Motor cables run inside the struts of our cargo drone and pass through a milled window at each end. The window's edges are bare aluminium and would chafe them. Design a guard for the window.

The window is cut through one side of a round fitting, 42 mm outside and 32 mm inside diameter. It is 40 mm long along the fitting and 23 mm wide, with 5.5 mm corner radii. Three silicone cables of 8.5 mm pass through it as a triangular bundle 18.5 mm wide, at a slant. They are pulled through after the guard is in place. Nothing may stand into the 32 mm bore, where the cables continue.

The strut vibrates in flight and gets wet. Two per strut make 480 a year.

Both edges of the window can cut a cable, the outer and the inner one. The liner therefore covers the full 5 mm depth of the wall, and a flange laps over the outside.

That flange has to follow a 42 mm cylinder and the inner end a 32 mm one. Such a saddle shape is easy to print in nylon powder and awkward to machine. PA12 is also tough enough for cables to be drawn over it, but it leaves the powder grainy and would rub the silicone, so the liners must be vapour-smoothed.

All walls are 1.2 mm. The throat is 22.4 x 39.4 mm, 0.3 mm clear of the window on every side, and leaves an opening of 20 x 37 mm for the 18.5 mm bundle. The flange reaches 1.2 mm past the window's edge, which stops the liner from going in too far and gives the glue a seat. Inside, it ends flush with the bore.

Both rims of the opening have a 1 mm radius. Left sharp, at about 63° along the outer long sides, they could cut a cable that is pulled or shaken over them.

The throat needs its clearance because printed nylon varies by about 0.3 mm. With only 0.1 mm on every side it could come out at 23.1 x 40.1 mm, 0.1 mm too big for the window. Now the largest is 22.7 x 39.7 mm, which goes in.

CAD program (CadQuery, mm):

```python
"""Window liner. Keeps the phase leads off the window's edges; its flange follows the fork."""

import cadquery as cq

SLIP = 0.6  # play of the liner in the window, both sides together; printed nylon varies by 0.3
STRUT_FORK_D = 42
STRUT_FORK_END = 80
STRUT_FORK_BORE = 32
STRUT_WINDOW, STRUT_WINDOW_AT, STRUT_WINDOW_R, LINER_T = (23, 40), 55, 5.5, 1.2  # the phase leads enter here
RIM_R = 1  # rounds both rims of the opening, over which the leads are pulled


def strut_window(grow=0):
    return (
        cq.Workplane("YZ")
        .center(0, STRUT_WINDOW_AT)
        .rect(*[v + 2 * grow for v in STRUT_WINDOW])
        .extrude(STRUT_FORK_D)
        .edges("|X")
        .fillet(STRUT_WINDOW_R + grow)
    )


outside = STRUT_FORK_D + 2 * LINER_T
flange = strut_window(LINER_T).cut(
    cq.Workplane("XY").circle(STRUT_FORK_D / 2).extrude(STRUT_FORK_END)
)
round_tube = (
    cq.Workplane("XY")
    .circle(outside / 2)
    .circle(STRUT_FORK_BORE / 2)
    .extrude(STRUT_FORK_END)
)
liner = (
    strut_window(-SLIP / 2)
    .union(flange)
    .intersect(round_tube)
    .cut(strut_window(-SLIP / 2 - LINER_T))
)
across, along = [(v - SLIP - LINER_T) / 2 for v in STRUT_WINDOW]  # to the middle of the throat's wall: only the opening's edges lie within
rims = cq.selectors.BoxSelector(
    (0, -across, STRUT_WINDOW_AT - along),
    (outside, across, STRUT_WINDOW_AT + along),
    boundingbox=True,
)
liner = liner.edges("not |X").edges(rims).fillet(RIM_R)

result = liner
```
